Winding leads leave a servo motor's stator through a cast window and must not chafe on its edge. Their receptacles are already fitted and have passed the window before this part goes in, from the rear.

- Window, centred at 180°: radius 30.7 to 38.9 mm, 26° to each side, corners 2.5 mm, at the plate's rear face. It narrows forward at 4° a side.
- Plate: 3.2 mm thick.
- In front of the plate, a cover leaves 0.8 mm at the window's outer edge.
- Leads on a 33.3 mm radius: three of 2.1 mm at 165°, 180° and 195°; four 0.8 mm wires bundled in a square at 201.5°.
- It must stay in place without screws or glue.
- Air up to about 130 °C, with vibration.
- 10,000 a year.

The leads cannot be threaded through, because their receptacles are on. Each of the four holes is therefore slit to the part's inner edge, 1.2 mm wide, and the lead snaps in from the side. All holes are 2.1 mm: that fits a phase lead, and the four thin wires measure 1.9 mm across their corners.

FKM stands the 130 °C and is soft enough for the slits to open. It is pressed and cured in a closed mould.

The body is a 4 mm thick plug with the window's own 4° taper, so it seats when pushed in from the rear and cannot go through. A lip along the middle of the outer edge catches in front of the plate. It reaches 0.4 mm past the window's edge and is 0.7 mm high, which just fits under the cover. The lip is flexible enough to strip out of the mould, so no slide is needed.

The part in build123d (millimetres):

```python
"""Lead grommet. The motor's axis is z, which points forward; the plate lies from z = 0.3 to 3.5. Angles run anticlockwise, seen from the front."""

import math
from build123d import *

POCKET_DRAFT = 4
LEAD_R = 33.3
LEAD_ANGLES = (165, 180, 195)
SHIELD_PLATE = 3.5
SHIELD_FLOOR = 0.3
TURRET_R = 30
WINDOW_IN, WINDOW_OUT, WINDOW_HALF_ANGLE, WINDOW_CORNER_R = 30.7, 38.9, 26, 2.5  # passes the winding's leads with their receptacles on
GROMMET_T, GROMMET_LIP, GROMMET_LIP_HALF_ANGLE = 4, (0.4, 0.7), 18  # its lip catches in front of the plate: wide, high
GROMMET_HOLE, GROMMET_SLIT, SENSOR_LEAD_ANGLE = 2.1, 1.2, 201.5  # the leads snap in from the side


def polar(r, angle):
    return r * math.cos(math.radians(angle)), r * math.sin(math.radians(angle))


def rise(length, angle):
    return length * math.tan(math.radians(angle))


def at_level(sketch, z):
    return sketch.moved(Location((0, 0, z)))


def sector(inner, outer, half_angle):
    """Part of a ring, about -x, where the winding's leads lie."""
    with BuildSketch() as part:
        Circle(outer)
        Polygon((0, 0), polar(2 * outer, 180 - half_angle), polar(2 * outer, 180 + half_angle), align=None, mode=Mode.INTERSECT)
        Circle(inner, mode=Mode.SUBTRACT)
    return part.sketch


def lead_window(rear=SHIELD_FLOOR):
    """Through the rear shield's plate, widening to the rear."""
    with BuildPart() as window:
        for z in (rear, SHIELD_PLATE):
            inset = rise(z - SHIELD_FLOOR, POCKET_DRAFT)
            with BuildSketch(Plane.XY.offset(z)) as crescent:
                add(sector(WINDOW_IN + inset, WINDOW_OUT - inset, WINDOW_HALF_ANGLE - math.degrees(inset / WINDOW_IN)))
                fillet(crescent.vertices(), WINDOW_CORNER_R - inset)
        loft(ruled=True)
    return window.part


rear, (lip_w, lip_h) = SHIELD_PLATE - GROMMET_T, GROMMET_LIP
waist = WINDOW_OUT - rise(SHIELD_PLATE - SHIELD_FLOOR, POCKET_DRAFT)
with BuildPart() as grommet:
    add(lead_window(rear))
    extrude(at_level(sector(waist - 2, waist + lip_w, GROMMET_LIP_HALF_ANGLE), SHIELD_PLATE), amount=lip_h, dir=(0, 0, 1))
    with BuildSketch(Plane.XY.offset(rear)):
        for angle in (*LEAD_ANGLES, SENSOR_LEAD_ANGLE):
            with PolarLocations(LEAD_R, 1, angle):
                Circle(GROMMET_HOLE / 2)
                Rectangle(LEAD_R - TURRET_R, GROMMET_SLIT, align=(Align.MAX, Align.CENTER))
    extrude(amount=GROMMET_T, mode=Mode.SUBTRACT)

result = grommet.part
```
